This is the top platform of a small classroom rover, 500 a year, used indoors. It carries 10 kg centred at (0, 55) and takes users' own sensors; the datum is the centreline midway between the axles, y to the rear, in mm. Six 20 mm square posts stand under it at (±72.5, −190), (±77, −52) and (±92, 92), each with an M6 thread. It also holds a lidar with M3 holes 44 x 40 around (0, −94), a camera foot with M3 holes at (±25, −158) and (±30, −185), a 22 mm button at (54, 97) and a 12 mm charging socket at (54, 121). Sensor leads pass down at (0, −82), and a computer fan 27 mm across draws air at (−1, 25), just below. The rear axle rocks about the centreline, and at 8° one of its two rubber buffers stops against this plate's underside, at (±47, 184). At full lock the front tyres' inner faces run from (±142, −145) to (±116, −97), and the rear tyres come in to x = ±138.

Posts and tyres draw most of this outline. A waist 176 mm wide lets the front tyres turn, and wings 244 mm wide in front and 240 mm behind give the area back; the tyres stay about 15 mm away or more.

A 114 x 92 mm window lets the fan breathe and shows the electronics. It leaves a 31 mm strip on each side, and there two loads decide the thickness. As payload, 98 N in the middle of the 144 mm between posts gives 3.5 N m. Across two 3 mm strips, each less a 4.5 mm hole, that is 44 MPa, with about 0.6 mm of sag.

The rear axle's stop asks more. Just before one front wheel lifts, the other carries about 61 N (a third of the payload and half of the 5.9 kg rover), 161 mm out. Over the buffer's 47 mm that becomes 210 N, pushing up 92 mm behind the rear posts. With the posts taken as hinges, the strip on that side gets 9.4 N m at the window's rear edge, and 1.2 N m more from the payload in its place: 228 MPa in 31 x 3 mm.

6061-T6 is light and yields at 240 MPa or more, so it carries the payload easily but the stop with only 5% in hand, plus what the posts' stiffness adds. Before a batch is cut, a deck with its payload on is to be pushed up with 210 N at a buffer's place, and must spring back flat. Laser cutting needs no tool at 500 a year and makes extra holes cheap, so the free area is filled with holes from 3.4 to 20 mm for users' brackets. The outline's corners are rounded to 3 mm, as students handle the edges.

The part in CadQuery (millimetres):

```python
"""Upper deck."""

import cadquery as cq

SIDES = (1, -1)
PLATE = 3
CORNER_R = 3
CLEAR = {3: 3.4, 4: 4.5, 5: 5.5, 6: 6.6}  # clearance holes, ISO 273 medium


def both(*points):
    """Each point on the left, then mirrored on the right."""
    return [(side * x, y) for x, y in points for side in SIDES]


WAIST_X, WING_X, TAIL_X = 88, 122, 120
NOSE_Y, TAIL_Y, SPLIT_Y = -200, 192, 104
DECK_SIDE = [(90, NOSE_Y), (WING_X, -178), (WING_X, -145), (WAIST_X, -108), (WAIST_X, 64), (TAIL_X, SPLIT_Y)]
TAIL_CUT = 8
WINDOW, WINDOW_Y = (114, 92), -5
HARNESS_D, HARNESS_Y = 20, -82
DECK_HOLES = {  # for the user's own sensors and brackets
    20: [(0, 75), (0, 142)],
    12: [(83, 118), (-54, 120)],
    10: [(0, 116)],
    5.5: both((98, 180), (106, 151), (106, 118), (43, 150), (79, -96), (102, -141)),
    4.5: both((53, 50), (76, 4), (64, -79), (66, -106), (46, -95), (101, -176)) + [(0, -190)],
    3.4: both((98, 151), (67, 150), (52, 150), (11, 184), (68, 75), (72, 87), (34, 69), (26, 75), (17, 78), (28, 55), (69, -5), (41, -67), (28, -66), (39, -77)),
}
POST = 20
POSTS = both((72.5, NOSE_Y + POST / 2), (77, -52), (92, 92))
BUTTON_AT = (54, 97)
BUTTON_D = 22
CHARGE_AT = (54, 121)
CHARGE_D = 12
FOOT_SCREWS = both((25, -158))
FOOT_EARS = both((30, -185))
LIDAR_Y = -94
LIDAR_HOLES = (44, 40)
LIDAR_SCREWS = both(*[(LIDAR_HOLES[0] / 2, LIDAR_Y + k * LIDAR_HOLES[1] / 2) for k in SIDES])


def mirrored_outline(side):
    """The closed outline of a plate from the corners of its left side."""
    return [*side, *[(-x, y) for x, y in reversed(side)]]


def plate(corners, holes, radius=CORNER_R):
    """A plate with round corners and its holes, as (diameter, places)."""
    body = cq.Workplane("XY").polyline(corners).close().extrude(PLATE).edges("|Z").fillet(radius)
    for d, places in holes:
        body = body.cut(cq.Workplane("XY").pushPoints(places).circle(d / 2).extrude(PLATE))
    return body


holes = [*DECK_HOLES.items(), (CLEAR[6], POSTS), (CLEAR[3], LIDAR_SCREWS + FOOT_SCREWS + FOOT_EARS), (HARNESS_D, [(0, HARNESS_Y)]),
         (BUTTON_D + 0.2, [BUTTON_AT]), (CHARGE_D + 0.2, [CHARGE_AT])]
deck = plate(mirrored_outline([*DECK_SIDE, (TAIL_X, TAIL_Y - TAIL_CUT), (TAIL_X - TAIL_CUT, TAIL_Y)]), holes)
window = cq.Workplane("XY").center(0, WINDOW_Y).rect(*WINDOW).extrude(PLATE).edges("|Z").fillet(PLATE / 2)

result = deck.cut(window)
```
